Where the cable enters an outdoor hoist control, a rubber sleeve passes through a collar, and this part presses the sleeve's flange on the collar and seats the cable, 8 to 22 mm thick, for a clamp that keeps tugs off the 230 V terminals; a separate wire takes the 200 N hanging load. Measured inward from the collar's face, the 3 mm flange is to be squeezed to 2.3 mm within a 42 mm circle with 13 mm wide lugs centred at ±24 mm, the sleeve's mouth is 28.4 mm wide, 3.5 mm screws come from outside through the lugs and reach 12 mm in, and a 9 mm wide bar crosses the cable at 12 mm, with a 4 mm wide nose toward cable of up to 15 mm or turned over, its flat back toward thicker cable, drawn up from the rear by 3.5 × 25 mm screws at ±15.5 mm. The control is double insulated, so no screw that can be touched may open into the wiring room, and 30,000 are built a year.

Sealing and clamping meet at the same place, so one moulding does both. It is flame-retardant glass-filled nylon, which holds tapping screws and may lie beside live wires.

A 4 mm plate covers the flange. Two 7.4 mm screw bosses stand 2.3 mm proud of it and land on the collar, so they set the squeeze and the screw torque does not. Their pilots are 14 mm deep and end in 2.5 mm of solid plastic, which keeps metal and water out of the wiring room. An 8 mm long spigot supports the sleeve's mouth from inside.

The 23 mm bore lets the thickest cable through. Behind the plate it continues as a half-round saddle, open to the rear, where the installer works. Two teeth, 1.2 mm high and 6.4 mm apart, stand in the saddle on either side of the bar's centre line, so the bar's 4 mm nose can kink a cable of up to 15 mm between them. Turned over for thicker cable, the bar spans both teeth with its 9 mm flat back and presses the cable on them without a kink. Posts 20 mm long take the bar's screws.

The model, in CadQuery:

```python
"""Gland.

x runs inward from the plate's outer face, which lies 2.3 mm inward of the collar's face; z points to the front.
SEAT_X, the collar's face, and CLAMP_X, the bar's centre line, count from the middle of the control.
"""

import cadquery as cq

WIDTH = 78
FRONT = 33.5
DRAFT = 0.6
SPACER_R = 3.7
COLLAR_R = 21
LUG_Y = 24
LUG_R = 6.5
GLAND_PILOT = 2.8
SLEEVE_MOUTH = (28.4, 25.4)
SEAT_X, SLEEVE_FLANGE, FLANGE_SQUEEZE, GLAND_T = -146, 3, 0.7, 4
CLAMP_X = -134
CLAMP_Y = 15.5
CLAMP_R = 11.5
CLAMP_W = 9
SADDLE_H = 20
TOOTH_W, TOOTH_H, TOOTH_PITCH = 1.4, 1.2, 6.4
GLAND_X = SEAT_X + SLEEVE_FLANGE - FLANGE_SQUEEZE
ALONG_X, ALONG_Z = cq.Vector(1, 0, 0), cq.Vector(0, 0, 1)


def span(u0, u1, both=True):
    """A drafted block between two x positions, widest at z = 0."""
    return (
        cq.Workplane("XY")
        .center((u0 + u1) / 2, 0)
        .rect(u1 - u0, 2 * WIDTH)
        .extrude(FRONT, both=both, taper=DRAFT)
    )


def cone(r0, r1, height, start, direction):
    return cq.Solid.makeCone(r0, r1, height, cq.Vector(*start), direction)


def collar():
    lugs = cq.Workplane("YZ").slot2D(2 * (LUG_Y + LUG_R), 2 * LUG_R).extrude(GLAND_T)
    return cq.Workplane("YZ").circle(COLLAR_R).extrude(GLAND_T).union(lugs)


def gland_bore():
    return cone(CLAMP_R + 0.3, CLAMP_R, 3 * CLAMP_W, (-CLAMP_W, 0, 0), ALONG_X)


reach, spigot = CLAMP_X - GLAND_X, SLEEVE_MOUTH[0] / 2 - 0.1

gland = collar().intersect(span(-GLAND_T, GLAND_T))

clamp = (
    cq.Workplane("YZ")
    .circle(CLAMP_R + 2.5)
    .extrude(reach + CLAMP_W)
    .intersect(span(1, reach + CLAMP_W / 2, both=False))
)
gland = gland.union(clamp)

# screw bosses, which also limit the squeeze
bosses = (
    cq.Workplane("YZ", origin=(SEAT_X - GLAND_X, 0, 0))
    .pushPoints([(-LUG_Y, 0), (LUG_Y, 0)])
    .circle(SPACER_R)
    .extrude(2 * CLAMP_W)
    .intersect(span(-GLAND_T, reach + CLAMP_W / 2))
)
gland = gland.union(bosses)

for y in (-CLAMP_Y, CLAMP_Y):
    gland = gland.union(cone(3.8, 3.6, SADDLE_H, (reach, y, 0), ALONG_Z))
    gland = gland.cut(cone(1.55, 1.35, SADDLE_H, (reach, y, 0), ALONG_Z))

gland = gland.union(cone(spigot - 0.4, spigot, 8, (-8, 0, 0), ALONG_X))
gland = gland.cut(gland_bore())

# the bar's nose kinks cable of up to 15 mm between two teeth
teeth = (
    cq.Workplane("XY", origin=(reach, 0, CLAMP_R - TOOTH_H))
    .pushPoints([(-TOOTH_PITCH / 2, 0), (TOOTH_PITCH / 2, 0)])
    .rect(TOOTH_W, CLAMP_R)
    .extrude(2 * TOOTH_H)
)
gland = gland.union(teeth)

# blind, so that no metal and no water passes into the wiring room
for y in (-LUG_Y, LUG_Y):
    gland = gland.cut(
        cone(
            GLAND_PILOT / 2 + 0.1,
            GLAND_PILOT / 2 - 0.05,
            CLAMP_X - SEAT_X + 2,
            (SEAT_X - GLAND_X, y, 0),
            ALONG_X,
        )
    )

result = gland
```
